The turning frame of a three-armed spinner has two of these plates, one at the front and one at the back. In the middle each holds a flanged ball bearing, 12.7 mm outside and 4.762 mm wide, whose 13.9 mm flange lies on the plate's inner face. Three posts of 6.33 mm diameter stand 39.5 mm from the axis, 120 degrees apart, and enter 1 mm from the inner side; flush M4 countersunk screws (90 degree head, 8 mm across) clamp the plate to them. Under each arm's end a loose gear of 23.8 mm diameter turns on the post, and a finger must reach its rim. A thumb may press one arm's end with 100 N along the axis. It is handled with damp hands; 4,000 are needed a year.

The plate needs stiffness at little weight, and a precise seat. I take 3 mm aluminium 6061-T6, laser-cut as a blank, then machined and anodised with the seat masked. The seat is a plain 12.685 mm through hole, because the bearing's flange is the stop.

The arms taper from about 17 to 13 mm. Their 6.5 mm end radius leaves 5.4 mm of gear showing for the finger. Windows leave 2.9 mm rails, and 25 mm radii widen the roots between the arms.

Each post hole is 6.35 mm with an 8.6 mm countersink. The cone takes 1.1 mm of the thickness and leaves 1.9 mm straight for the post's 1 mm.

As a plain cantilever, an arm reaches about 280 MPa at 100 N, which is roughly yield. The clamped posts resist turning of its end and relieve it, but this needs a test.

The part in FreeCAD (millimetres):

```python
"""Frame plate."""

from math import acos, cos, degrees, radians, sin

import FreeCAD as App
import Part
from FreeCAD import Vector

bearing_bore = 6.35
bearing_d = 12.7
seat_d = bearing_d - 0.015  # the middle of N6: a light press fit on the R188
thread_d = 4
head_h = 2.3
countersink_d = thread_d + 2 * head_h
plate_t, edge, lead_in = 3, 0.3, 0.2
arms, arm_l, tip_r, waist_r, web_r, rail = 3, 39.5, 6.5, 8.5, 25, 2.9
boss_r, eye_r, corner_r = 10, 6.8, 1.2  # the ends of the windows

flank = degrees(acos((waist_r - tip_r) / arm_l))  # normal of an arm's tapered side


def polar(r, angle):
    return Vector(r * cos(radians(angle)), r * sin(radians(angle)), 0)


def line(start, end):
    return Part.LineSegment(start, end).toShape()


def arc(start, middle, end):
    return Part.Arc(start, middle, end).toShape()


def plate(outline):
    return Part.Face(Part.Wire(outline)).extrude(Vector(0, 0, plate_t))


def upright(e):
    return e.BoundBox.ZLength > plate_t / 2


def window():
    """The opening in the arm along +X, between the boss and the eye."""
    boss_angle = flank - degrees(acos((waist_r - rail) / boss_r))
    eye_angle = flank + degrees(acos((tip_r - rail) / eye_r))
    eye = Vector(arm_l, 0, 0)
    p0, p1 = polar(boss_r, boss_angle), eye + polar(eye_r, eye_angle)
    p2, p3 = eye + polar(eye_r, -eye_angle), polar(boss_r, -boss_angle)
    opening = plate([
        line(p0, p1),
        arc(p1, Vector(arm_l - eye_r, 0, 0), p2),
        line(p2, p3),
        arc(p3, Vector(boss_r, 0, 0), p0),
    ])
    return opening.makeFillet(corner_r, [e for e in opening.Edges if upright(e)])


def frame():
    """Tapered arms with round tips, joined by webs and opened by windows."""
    half = 180 / arms
    web_corner = waist_r / cos(radians(flank - half))
    outline = []
    for i in range(arms):
        a = i * 360 / arms
        centre = polar(arm_l, a)
        p0 = centre + polar(tip_r, a - flank)
        p1 = centre + polar(tip_r, a + flank)
        outline += [
            line(polar(web_corner, a - half), p0),
            arc(p0, polar(arm_l + tip_r, a), p1),
            line(p1, polar(web_corner, a + half)),
        ]
    body = plate(outline)
    webs = [
        e for e in body.Edges if upright(e) and e.CenterOfMass.Length < arm_l / 2
    ]
    body = body.makeFillet(web_r, webs)
    for i in range(arms):
        body = body.cut(window().rotated(Vector(0, 0, 0), Vector(0, 0, 1), i * 360 / arms))
    return body


post_r = arm_l
posts = arms

part = frame()
part = part.makeChamfer(edge, [e for e in part.Edges if not upright(e)])
part = part.cut(Part.makeCylinder(seat_d / 2, plate_t))
seat_rims = [e for e in part.Edges if e.CenterOfMass.Length < seat_d / 2]
part = part.makeChamfer(lead_in, seat_rims)

sink_h = (countersink_d - bearing_bore) / 2  # 90 degree countersink
for i in range(posts):
    post = polar(post_r, i * 360 / posts)
    part = part.cut(Part.makeCylinder(bearing_bore / 2, plate_t, post))
    part = part.cut(
        Part.makeCone(
            bearing_bore / 2,
            countersink_d / 2,
            sink_h,
            post + Vector(0, 0, plate_t - sink_h),
        )
    )

result = part
Part.show(result)
```
